Two identical plates clamp the tip of a quadcopter's arm between them. The motor sits on the upper one. Datum is the rotor axis, X along the arm.

The arm is 8 mm thick, recessed to 4 mm beside the motor's screw heads, and has tabs 3 mm long, 8 mm wide and 1.7 mm high at X = ±11.5, on both edges. Posts 5 mm thick, tapped M3, stand between the plates at (±17.5, ±8.8).

Motors come with M3 holes on a 16 x 19 mm cross, a 19 mm circle or a 16 mm square, or M2 on a 12 mm square. Their screws enter from between the plates, and the key reaches them from below, through the lower plate. The shaft end needs a hole 7 mm across. The motor pulls up with 10 N. The arm's tabs must not reach the motor's side. 16,000 a year.

One set of slots covers all the motor patterns, with washers under the M2 heads. Their holes lie 8 to 11.3 mm from the axis, so four radial slots 3.2 mm wide span that range, at 45° to the arm, where the screws and the key pass beside it. In the lower plate the same slots let the key through.

The tabs go into blind pockets 1.8 mm deep. In 2.5 mm phenolic laminate that leaves a 0.7 mm floor between the tabs and the motor's side. The pockets have 0.04 mm of play, with corners relieved into their ends.

The outline follows the posts and narrows between them, 43 x 26 mm over all. An 8 mm square opening with rounded corners clears the shaft end. Holes, pockets and outline are all cut from the side that lies on the arm, in one set-up.

CAD program (FreeCAD, mm):

```python
"""Motor plate. Above and below the arm's tip, its two pockets on the arm's tabs. The lower one's slots let a key through to the motor screws."""

import math

import FreeCAD as App
import Part
from FreeCAD import Vector

M3_CLEAR = 3.2
M2_CLEAR = 2.2
TAB_PLAY = 0.04  # of a tab in its slot, along and across
RELIEF_R = 0.9  # at the corners of a tab's slot
LAYER_T = 4
ARM_T = 2 * LAYER_T
ARM_TIP = 13
TIP_TAB_L = 3
TIP_TAB_H = 1.7
TIP_TAB_AT = ARM_TIP - TIP_TAB_L / 2
MOUNT_T = 2.5
MOUNT_POST = (17.5, 8.8)
MOUNT_EDGE = [(18.5, 0, 6), (23.5, 12.8, 4), (7, 12.8, 6), (0, 7.8, 6)]  # a quarter: x, y, corner radius
MOTOR_SLOT_R = (8, 11.3)  # motor patterns: M3 on a 16 x 19 cross, a 19 circle or a 16 square; M2 with washers on a 12 square
SHAFT_OPENING, SHAFT_OPENING_R = 8, 2.5  # for the motor's shaft end and clip
TAB_POCKET_DEPTH = TIP_TAB_H + 0.1
MOUNT_HOLE_X = 16
QUADRANTS = [(1, 1), (-1, 1), (-1, -1), (1, -1)]


def four(*points):
    """Each point with its mirror images about both axes."""
    return [(sx * x, sy * y) for x, y in points for sx, sy in QUADRANTS]


def line(a, b):
    return Part.LineSegment(a, b).toShape()


def arc(a, b, c):
    return Part.Arc(a, b, c).toShape()


def rounded(corners):
    """A face through corners (x, y, radius)."""
    points = [Vector(x, y, 0) for x, y, _ in corners]
    arcs = []
    for i, (x, y, radius) in enumerate(corners):
        corner = points[i]
        back = (points[i - 1] - corner).normalize()
        ahead = (points[(i + 1) % len(points)] - corner).normalize()
        inward = (back + ahead).normalize()
        half_angle = back.getAngle(ahead) / 2
        setback = radius / math.tan(half_angle)
        arcs.append((
            corner + back * setback,
            corner + inward * (radius / math.sin(half_angle) - radius),
            corner + ahead * setback,
        ))
    edges = []
    for i, points_on_arc in enumerate(arcs):
        edges.append(line(arcs[i - 1][2], points_on_arc[0]))
        edges.append(arc(*points_on_arc))
    return Part.Face(Part.Wire(edges))


def tab_slot(length):
    """The slot for a tab of the arm. Its corners are relieved into the ends, so that the flanks bear over their whole length."""
    long, wide = length + TAB_PLAY, ARM_T + TAB_PLAY
    x, y, r = long / 2, wide / 2, RELIEF_R
    return Part.Face(Part.Wire([
        line(Vector(-x, -y, 0), Vector(x, -y, 0)),
        arc(Vector(x, -y, 0), Vector(x + r, -y + r, 0), Vector(x, -y + 2 * r, 0)),
        line(Vector(x, -y + 2 * r, 0), Vector(x, y - 2 * r, 0)),
        arc(Vector(x, y - 2 * r, 0), Vector(x + r, y - r, 0), Vector(x, y, 0)),
        line(Vector(x, y, 0), Vector(-x, y, 0)),
        arc(Vector(-x, y, 0), Vector(-x - r, y - r, 0), Vector(-x, y - 2 * r, 0)),
        line(Vector(-x, y - 2 * r, 0), Vector(-x, -y + 2 * r, 0)),
        arc(Vector(-x, -y + 2 * r, 0), Vector(-x - r, -y + r, 0), Vector(-x, -y, 0)),
    ]))


def motor_slot():
    """The slot for a motor screw, along x."""
    start, end = MOTOR_SLOT_R
    r = M3_CLEAR / 2
    return Part.Face(Part.Wire([
        line(Vector(start, -r, 0), Vector(end, -r, 0)),
        arc(Vector(end, -r, 0), Vector(end + r, 0, 0), Vector(end, r, 0)),
        line(Vector(end, r, 0), Vector(start, r, 0)),
        arc(Vector(start, r, 0), Vector(start - r, 0, 0), Vector(start, -r, 0)),
    ]))


half = MOUNT_EDGE + [(-x, y, r) for x, y, r in reversed(MOUNT_EDGE[:-1])]
outline = rounded(half + [(x, -y, r) for x, y, r in reversed(half[1:-1])])
slot = tab_slot(TIP_TAB_L)
up = Vector(0, 0, MOUNT_T)

shaft_corners = four((SHAFT_OPENING / 2, SHAFT_OPENING / 2))
cuts = [rounded([(x, y, SHAFT_OPENING_R) for x, y in shaft_corners]).extrude(up)]
screw_slot = motor_slot().extrude(up)
for angle in (45, 135, 225, 315):
    cuts.append(screw_slot.rotated(Vector(0, 0, 0), Vector(0, 0, 1), angle))
for x, y in four(MOUNT_POST):
    cuts.append(Part.makeCylinder(M3_CLEAR / 2, MOUNT_T, Vector(x, y, 0)))
for x in (-MOUNT_HOLE_X, MOUNT_HOLE_X):
    cuts.append(Part.makeCylinder(M2_CLEAR / 2, MOUNT_T, Vector(x, 0, 0)))

pocket = slot.extrude(Vector(0, 0, TAB_POCKET_DEPTH))
for x in (-TIP_TAB_AT, TIP_TAB_AT):
    cuts.append(pocket.translated(Vector(x, 0, 0)))

plate = outline.extrude(up).cut(cuts)

result = plate
Part.show(result)
```
